Rented wheeled robots, 100 a year, need a load-bearing floor; two castors may carry the whole 1,170 N, knocks are daily, and low weight steadies them. Datum midway between the drive wheels, x sideways, y rearward, in mm: covers 531 wide inside, bowed ends at y −337 and 397, corners R101, the front stepping in to −324 beside a window 228 wide through which a bumper needs support; wheels 170 across at x ±(185–235), carriers at x ±(148–182), y ±22, and 8 mm leads at x ±118 pass through and move vertically. Fixings: castors, M5 on 46 squares, at (±175,−256), (±175,316); leg posts, M8, (±138,−145), (±138,115); wheel guides, M6, (±165,±42); cover blocks (±238,150) and lidar post (0,−272), 4 mm screws; equipment, M4, (±115,183), (±115,268), (−52,−10), (92,−10), (−107,−105), (17,−105), (70,−185), (70,−75), (190,−214), (190,−110), (−97,−185), (17,−185), (−180,−202), (−180,−98), (±32,−243), (±63,−303), (±105,−303), (±252,10), (±22,370).

Nearly everything in the base is fixed to this one piece, so I make it a flat plate: laser cut from 10 mm S235, with threads and small holes drilled in a jig and a powder coat. At 10 mm the M4 and M5 threads go straight into the plate, without nuts. It weighs about 26 kg, which is welcome so low down.

The weakest section runs through the wheel wells, where 259 mm of width is left. With 1,170 N in the middle of the 572 mm between castors, the moment is 167 N·m and the stress 167,000 / (259 × 10² / 6) = 39 MPa.

Each well is one stepped opening. It leaves 2 to 5 mm round the wheel, 3 to 4 mm round the carrier, and ends in a notch 28 mm wide for the moving lead. At the front a tongue 224 mm wide runs out through the cover's window to carry the bumper. Beside it the edge stops at y −320, clear of the cover.

CAD program (CadQuery, mm):

```python
"""Floor plate. Origin: on the ground, midway between the drive wheels; z points up."""

import math
import cadquery as cq

CLEARANCE = {2: 2.4, 2.5: 2.9, 3: 3.4, 4: 4.5, 5: 5.5, 6: 6.6, 8: 9}
SIDES = (1, -1)
CHASSIS_HALF_WIDTH, CHASSIS_APEX, CHASSIS_BOW = 270, 362, 13  # the ends are two lines at this angle, rounded into a bow
CHASSIS_END_R, CHASSIS_CORNER_R = 800, 105
CHASSIS_MIDDLE = 30  # how far the chassis' middle lies behind the drive wheels' axis
RECESS_HALF = 121
FLOOR_Z, FLOOR_T, FLOOR_INSET = 68, 10, 5.3
BLOCK_AT = (238, 150)
RAIL_AT = (252, 10)
PANEL_Y = -320
PANEL_FOOT = 26
PANEL_SCREW_X = (63, 105)
WINDOW_HALF = 114
LIDAR_Y = -272
LIDAR_POST_Y = LIDAR_Y
CHARGE_Y = 387
CHARGE_SCREWS = [(x, CHARGE_Y - 17) for x in (-22, 22)]
WHEEL_D = 170
WHEEL_X = (185, 235)
CARRIER_X = (148, 182)
GUIDE_Y = 42
CARRIER_FOOT = 22
LEAD_NOTCH = (104, 14)
CASTOR_X, CASTOR_Y = 175, 286  # from the chassis' middle, as far out as they swivel
CASTOR_POINTS = [(a * CASTOR_X, CHASSIS_MIDDLE + b * CASTOR_Y) for a in SIDES for b in SIDES]
CASTOR_HOLES = 46
POST_POINTS = [(x, y) for x in (-138, 138) for y in (-145, 115)]
FOOT = 14
BATTERY_LUGS = (15, 100)
CHASSIS_UNITS = {
    "Battery": ((216, 240, 110), (0, 168), "lithium-ion battery 48 V 30 Ah, 60 A, with protection board and thermistor; charge port with 20 A fuse, switched by the charger's pilot", 11000, "#23427a plastic"),
    "Wheel controller": ((130, 80, 36), (20, -10), "two-axis hub motor servo controller 48 V, 2 x 15 A, 24 V logic, separate brake supply, CAN, RS-485, inputs, with inertial sensor", 520, "black paint"),
    "Contactor unit": ((110, 50, 62), (-45, -105), "twin DC contactor 48 V 80 A, 24 V coils, with precharge resistor and fuse block 60, 40, 30, 10, 7.5 and 5 A", 640, "black plastic"),
    "Safety relay": ((24, 96, 84), (70, -130), "two-channel safety relay 24 V, 4 NO and 2 NC contacts, 6 A at 48 V DC", 210, "yellow plastic"),
    "Brake supply": ((56, 90, 44), (190, -162), "DC UPS 48 V 5 A with 20 Wh buffer battery, protection board and thermistor", 480, "black paint"),
    "Logic converter": ((100, 56, 30), (-40, -185), "DC/DC converter 48 V to 24 V, 120 W", 280, "aluminium"),
    "Brake chopper": ((44, 90, 28), (-180, -150), "shunt regulator 56 V with braking resistor 200 W", 220, "aluminium"),
    "Network switch": ((50, 44, 22), (0, -243), "Ethernet switch, 5 ports, 24 V 2 W", 70, "black paint"),
}


def corners(x, y):
    return [(a * x, b * y) for a in SIDES for b in SIDES]


def both_sides(half):
    """An outline that is symmetric about its second axis, from its right half."""
    return [*half, *((-p[0], *p[1:]) for p in reversed(half) if p[0])]


def slab(points):
    """Extrudes an outline through (x, y, corner radius) over the floor's thickness."""
    body = cq.Workplane("XY", origin=(0, 0, FLOOR_Z)).polyline([p[:2] for p in points]).close().extrude(FLOOR_T)
    for x, y, r in points:
        body = body.edges(cq.selectors.NearestToPointSelector((x, y, FLOOR_Z + FLOOR_T / 2))).fillet(r)
    return body


def rectangle(u, v, radius):
    return [(u[0], v[0], radius), (u[1], v[0], radius), (u[1], v[1], radius), (u[0], v[1], radius)]


def holes(d, points):
    """Cylinders for holes through the floor."""
    return cq.Workplane("XY", origin=(0, 0, FLOOR_Z)).pushPoints(points).circle(d / 2).extrude(FLOOR_T)


def plan(side_inset, end_inset):
    """The chassis' outline seen from above."""
    half, apex = CHASSIS_HALF_WIDTH - side_inset, CHASSIS_APEX - end_inset / math.cos(math.radians(CHASSIS_BOW))
    corner, end_r, corner_r = apex - half * math.tan(math.radians(CHASSIS_BOW)), CHASSIS_END_R - end_inset, CHASSIS_CORNER_R - side_inset
    return both_sides([(0, -apex, end_r), (half, -corner, corner_r), (half, 2 * CHASSIS_MIDDLE + corner, corner_r), (0, 2 * CHASSIS_MIDDLE + apex, end_r)])


def unit_lugs(size):
    """Screw holes of a bought electrical unit: two, or four on the battery, set back so that a driver reaches them behind the leg."""
    x, y = size[0] / 2 + FOOT / 2, size[1] / 2 + FOOT / 2
    return [(side * x, at) for side in SIDES for at in BATTERY_LUGS] if min(size[:2]) > 150 else [(-x, 0), (x, 0)] if size[0] > size[1] else [(0, -y), (0, y)]


GUIDE_X = sum(CARRIER_X) / 2
CASTOR_SCREWS = corners(CASTOR_HOLES / 2, CASTOR_HOLES / 2)
PANEL_SCREWS = [(side * x, PANEL_Y + PANEL_FOOT - 9) for side in SIDES for x in PANEL_SCREW_X]
RAIL_SCREWS = [(side * RAIL_AT[0], RAIL_AT[1]) for side in SIDES]


def floor_threads():
    """Tapped holes of the floor plate, by size."""
    units = [(at[0] + x, at[1] + y) for size, at, *_ in CHASSIS_UNITS.values() for x, y in unit_lugs(size)]
    return {4: units + PANEL_SCREWS + RAIL_SCREWS + CHARGE_SCREWS, 5: [(a + x, b + y) for a, b in CASTOR_POINTS for x, y in CASTOR_SCREWS]}


plate = slab(plan(FLOOR_INSET, FLOOR_INSET))
for side in SIDES:  # a tongue runs out through the cover's window, and carries the bumper
    plate = plate.cut(slab([(side * x, y, r) for x, y, r in rectangle((WINDOW_HALF - 2, 2 * RECESS_HALF), (-CHASSIS_APEX, PANEL_Y), 2)]))
    (end, half), neck = LEAD_NOTCH, CARRIER_FOOT + 4
    well = [(end, -half, 10), (CARRIER_X[0] - 3, -half, 4), (CARRIER_X[0] - 3, -neck, 4), (WHEEL_X[0] - 2, -neck, 2), (WHEEL_X[0] - 2, -WHEEL_D / 2 - 5, 5), (WHEEL_X[1] + 4, -WHEEL_D / 2 - 5, 5)]
    plate = plate.cut(slab([(side * x, y, r) for x, y, r in well + [(x, -y, r) for x, y, r in well[::-1]]]))
plate = plate.cut(holes(CLEARANCE[8], POST_POINTS))
plate = plate.cut(holes(CLEARANCE[6], corners(GUIDE_X, GUIDE_Y)))
plate = plate.cut(holes(CLEARANCE[4], [(0, LIDAR_POST_Y), *((side * BLOCK_AT[0], BLOCK_AT[1]) for side in SIDES)]))
for d, points in floor_threads().items():
    plate = plate.cut(holes(d, points))

result = plate
```
